A flat timer panel has to sit on the curved side of a sheet-metal drum. Design the frame between them. The datum is the panel's centre.

- Drum: 302.7 mm outside radius, upright axis, with an opening 104 mm wide and 42 mm high.
- Four M4 screws come from inside, square to the wall, at ±11° round the drum and ±9 mm in height, reaching 6.5 mm past the wall.
- Panel: stainless plate 123.4 × 53.4 × 2 mm with 4 mm corners, held by four M3 screws on 113 × 42 mm. Parts on its back need 96 × 39 mm clear.
- A lid's edge begins 38 mm above the centre; a cord gland begins about 100 mm to one side.
- The panel must be earthed to the drum through this frame's screws.
- Knocks and disinfectant. 150 a year.

One side is flat and the other follows a 302.7 mm radius, so the frame is milled from solid 6061-T6. At 150 a year that avoids a casting tool.

The outside is 132 × 62 mm, which covers the drum's opening and stays 7 mm below the lid's edge. The front stands 8 mm off the drum. A 2 mm recess of 124 × 54 mm takes the panel flush, and the 104 × 42 mm window clears the parts behind it.

The four M4 holes slant with the drum's radius. They are blind, 8.7 mm deep, and leave about 3 mm of metal under the recess, so none of these screws comes through under the panel. Four M3 threads hold the panel, and only its own screws show in front.

Anodising protects the surface but insulates. The threads are masked and stay bare, so the screws carry the earth.

Left dry, the joints from frame to drum and from panel to frame let disinfectant creep through the window to the parts behind. Both get an unbroken line of neutral-cure silicone, laid before the screws are drawn tight. Under the panel it runs between the window and the M3 threads, which lie about 4.5 mm apart. On the drum it runs outside the M4 holes, as these lead through the wall; 6 mm is left there to the frame's edge. Open M3 holes would lead fluid past the panel's line to the back of the frame, so they are blind too: 8.5 mm deep, with over 2.5 mm of metal behind them. Their 6.5 mm of thread takes an M3 × 8 screw, which reaches 6 mm past the panel. A repair that parts either joint needs a new line of silicone.

The model, in build123d:

```python
"""Panel bezel. The origin lies on the drum's outside, 8 behind the centre of the panel's front; y points up and z out of the drum.
Anodised with its threads left bare: their screws carry the earth from the drum to the panel.
A line of neutral-cure silicone seals it to the drum, and another the panel to it"""

from build123d import *

BASE_D = 610
DECK_T = 2
WALL = 1.5
RIM_GAP = 0.8
SKIRT_R = BASE_D / 2 - WALL - RIM_GAP
BEZEL, BEZEL_CORNER, BEZEL_FRONT, BEZEL_EDGE = (132, 62), 6, 8, 0.4
RECESS, RECESS_CORNER, FACE_T = (124, 54), 4, DECK_T
OPENING, OPENING_CORNER = (104, 42), 6
FACE_SCREWS = (113, 42)
FACE_THREAD, FACE_DRILL = 6.5, 8.5
BEZEL_SCREWS = [(a, z) for a in (-11, 11) for z in (-9, 9)]  # degrees round the drum and height
BEZEL_THREAD, BEZEL_DRILL = 7.6, 8.7
ON_BASE = (Align.CENTER, Align.CENTER, Align.MIN)
CUT = Mode.SUBTRACT


def grid(w, h, at=(0, 0)):
    return [(at[0] + i * w / 2, at[1] + j * h / 2) for i in (-1, 1) for j in (-1, 1)]


def rod(d, z0, z1, mode=Mode.ADD, at=(0, 0)):
    with Locations((*at, z0)):
        Cylinder(d / 2, z1 - z0, align=ON_BASE, mode=mode)


def bezel_hole(angle, y):
    return Pos(0, y, -SKIRT_R) * Rot(0, angle, 0) * Pos(0, 0, SKIRT_R)


floor = BEZEL_FRONT - FACE_T
with BuildPart() as part:
    with BuildSketch(Plane.XY.offset(BEZEL_FRONT)):
        RectangleRounded(*BEZEL, BEZEL_CORNER)
    extrude(amount=-2 * BEZEL_FRONT)
    chamfer(part.edges().group_by(Axis.Z)[-1], BEZEL_EDGE)
    with BuildSketch(Plane.XY.offset(floor)):
        RectangleRounded(*RECESS, RECESS_CORNER)
    extrude(amount=FACE_T, mode=CUT)
    with BuildSketch():
        RectangleRounded(*OPENING, OPENING_CORNER)
    extrude(amount=BEZEL_FRONT, both=True, mode=CUT)
    with Locations((0, 0, -SKIRT_R)):  # the back lies on the drum
        Cylinder(SKIRT_R, 2 * BEZEL[1], rotation=(90, 0, 0), mode=CUT)
    for at in grid(*FACE_SCREWS):  # blind, so that no fluid passes the panel's seal through them
        rod(3, floor - FACE_THREAD, floor, CUT, at)
        rod(2.5, floor - FACE_DRILL, floor, CUT, at)
    for angle, y in BEZEL_SCREWS:
        with Locations(bezel_hole(angle, y)):
            rod(4, -1, BEZEL_THREAD, CUT)
            rod(3.3, 0, BEZEL_DRILL, CUT)

result = part.part
```
